- A drone's plastic housing sits on a metal frame plate, and the frame's own M4 bolts pass through its floor. This part keeps those bolts tight although plastic creeps.
- Floor: 2.5 mm thick, with 7.1 mm holes.
- Below: the metal plate, with a 4.5 mm hole.
- Above: an M4 cap screw with a 7 mm head, tightened to about 3 kN.
- It must also keep the housing from lifting.
- Damp, with pesticide mist.
- 3,600 a year.

The bolt's force has to reach the frame plate through metal, so this is a short flanged sleeve. It is turned and drilled from aluminium bar and parted off, a few seconds' work.

The shank is 6.8 mm across, 0.3 mm smaller than the floor's hole, with a 4.5 mm bore for the screw. That leaves 20 mm² of metal, and 3 kN presses it to about 150 MPa, below the yield of 6061-T6. The shank is 2.5 mm long, equal to the floor's thickness: it stands on the plate while the flange just meets the plastic.

The flange is 11 mm across and 1 mm thick. It overlaps the hole by nearly 2 mm all round, which holds the housing down, and gives the screw head a full seat.

CAD program (CadQuery, mm):

```python
"""Limiter."""

import cadquery as cq

M4_CLEAR = 4.5
LIMITER_D, LIMITER_FLANGE, LIMITER_T = 6.8, 11, 1  # takes a frame bolt's force through a tub's floor
TUB_WALL = 2.5

result = (
    cq.Workplane("XY")
    .circle(LIMITER_FLANGE / 2)
    .circle(M4_CLEAR / 2)
    .extrude(LIMITER_T)
    .union(
        cq.Workplane("XY")
        .circle(LIMITER_D / 2)
        .circle(M4_CLEAR / 2)
        .extrude(-TUB_WALL)
    )
)
```
